- Two servos are stacked crosswise in a robot's left hip. This part ties them together at the rear; another does so at the front, 42 mm away.
- Datum: middle of the 40 mm block. x outboard, y rearward, z up.
- Lower servo: M2 bosses on its rear face, y 20.2, at x ±15.5, z −3. Its bearing boss, 9 in diameter, stands out of that face at x −10, z −10.
- Upper servo: M2 bosses on its end faces, x ±20.2, at y 15.5, z 3.
- The leads of both servos must be held near y 28, z −4, on the outboard side.
- A hanging hand passes at x 28.7. The thigh's outer cheek swings at x 24.2 to 25.7.
- Peak torque between the servos: 2.8 N·m about x from the upper one, and 2.8 N·m about y from the lower one.
- Dry indoor use. 100 needed a year.

The torque about x reaches the two brackets as a couple: 2.8 / 0.042 = 67 N on this one, or about 33 N on each of the two screws in the lower servo. Of the torque about y each bracket takes half, on two screws 31 mm apart: 1.4 / 0.031 = 45 N on each. Both peaks at once put 33 + 45 = 78 N on one screw. In 1.52 mm sheet that is 78 / (2 × 1.52) = 26 MPa under an M2 screw, so laser-cut 5052 is ample.

A flat back lies on the lower servo's rear face. Two tabs bend forward round the block onto the upper servo's bosses. The tabs stand 0.2 mm off on each side, so the bent piece goes on without force; the screws then draw them in. Their holes are 2.4 mm, to allow for the bends. The lower edge is scalloped round the bearing boss.

The leads get a tab 4.4 mm wide with a wider head that keeps the tie on. It is bent to the rear at x 20.4 to 21.9. Pointing outboard, a tab long enough for a tie would stand in the hand's path.

CAD program (OpenSCAD, mm):

```openscad
// Left hip back.

$fn = 96;

T = 1.52;  // bracket sheet
R = T;  // inside bend radius
M2_CLEAR = 2.2;
M2_WIDE = 2.4;  // for a screw beyond a bend
SERVO_L = 40;
SERVO_W = 20;
SERVO_END = 10;  // axis to the near end
SERVO_MID = SERVO_L / 2 - SERVO_END;
SERVO_H = 38;
LUG_H = 1.2;
HALF = SERVO_H / 2 + LUG_H;
FORK_PLAY = 0.2;  // on each side of a servo in a bent fork, until the screws draw the cheeks in
FORK = HALF + FORK_PLAY;
LUG_FAR = 25.5;
LUG_Y = 7;
EAR = 2.7;  // metal round a screw's centre
IDLER_BOSS_R = 4.5;
STACK = SERVO_W / 2;  // each axis from the block's middle
BLOCK_LUG = LUG_FAR - SERVO_MID;
LOW_LUG = STACK - LUG_Y;
HIGH_LUG = STACK + LUG_Y;
BLOCK_TAB = 4.4;
HIP_TAB = [28, -4];  // y and z: the hip's is bent to the rear, out of the hanging hand's way

flat = FORK - R;
back = HALF + T;
tie = HIP_TAB[0];
z = HIP_TAB[1];
low = z - BLOCK_TAB / 2;
high = z + BLOCK_TAB / 2;
eps = 0.01;

module panel(u0, u1, v0, v1, radius) {
    offset(radius) offset(delta = -radius)
        translate([u0, v0]) square([u1 - u0, v1 - v0]);
}

module holes(centres, diameter) {
    for (c = centres) translate(c) circle(d = diameter);
}

// A right-angle bend about the z axis, from +x to +y; its legs run eps into the sheets that it joins.
module bend(width, t = T) {
    steps = 24;
    linear_extrude(width)
        polygon(concat(
            [[2 * t, -eps]],
            [for (i = [0 : steps]) 2 * t * [cos(90 * i / steps), sin(90 * i / steps)]],
            [[-eps, 2 * t], [-eps, t]],
            [for (i = [steps : -1 : 0]) t * [cos(90 * i / steps), sin(90 * i / steps)]],
            [[t, -eps]]
        ));
}

// A tab that a lead is tied along; its head keeps the tie on.
module tie_tab(root, tie, z, width) {
    head = width / 2 + 1.2;
    translate([root, z - width / 2]) square([tie + 2 - root, width]);
    hull() for (side = [-1, 1]) {
        translate([tie + 1.5 + 0.5, z + side * (head - 0.5)]) circle(0.5);
        translate([tie + 3 - 0.7, z + side * (head - 0.7)]) circle(0.7);
    }
}

// A tab bent round onto one boss of the upper servo.
module servo_tab(z) {
    root = HALF - R;
    tip = BLOCK_LUG - EAR;
    translate([FORK, 0, 0]) rotate([90, 0, 90]) linear_extrude(T)
        difference() {
            hull() {
                translate([root - 1, z - EAR]) square([1, 2 * EAR]);
                for (side = [-1, 1])
                    translate([tip + 1.5, z + side * (EAR - 1.5)]) circle(1.5);
            }
            holes([[BLOCK_LUG, z]], M2_WIDE);
        }
    translate([flat, root, z - EAR]) bend(2 * EAR);
}

module plate() {
    difference() {
        panel(-flat, flat, -LOW_LUG - EAR, HIGH_LUG + EAR, 2);
        holes([[-SERVO_MID, -STACK], [SERVO_MID, -STACK]], 2 * IDLER_BOSS_R + 1.6);
        holes([[-BLOCK_LUG, -LOW_LUG], [BLOCK_LUG, -LOW_LUG]], M2_CLEAR);
    }
    polygon([[BLOCK_LUG, -LOW_LUG - EAR], [BLOCK_LUG + 1, low], [flat, low], [flat, high]]);
}

union() {
    translate([0, back, 0]) rotate([90, 0, 0]) linear_extrude(T) plate();
    for (side = [0, 1]) mirror([side, 0, 0]) servo_tab(LOW_LUG);
    translate([flat, back + R, low]) mirror([0, 1, 0]) bend(BLOCK_TAB);
    translate([FORK, 0, 0]) rotate([90, 0, 90]) linear_extrude(T)
        tie_tab(back + R, tie, z, BLOCK_TAB);
}
```
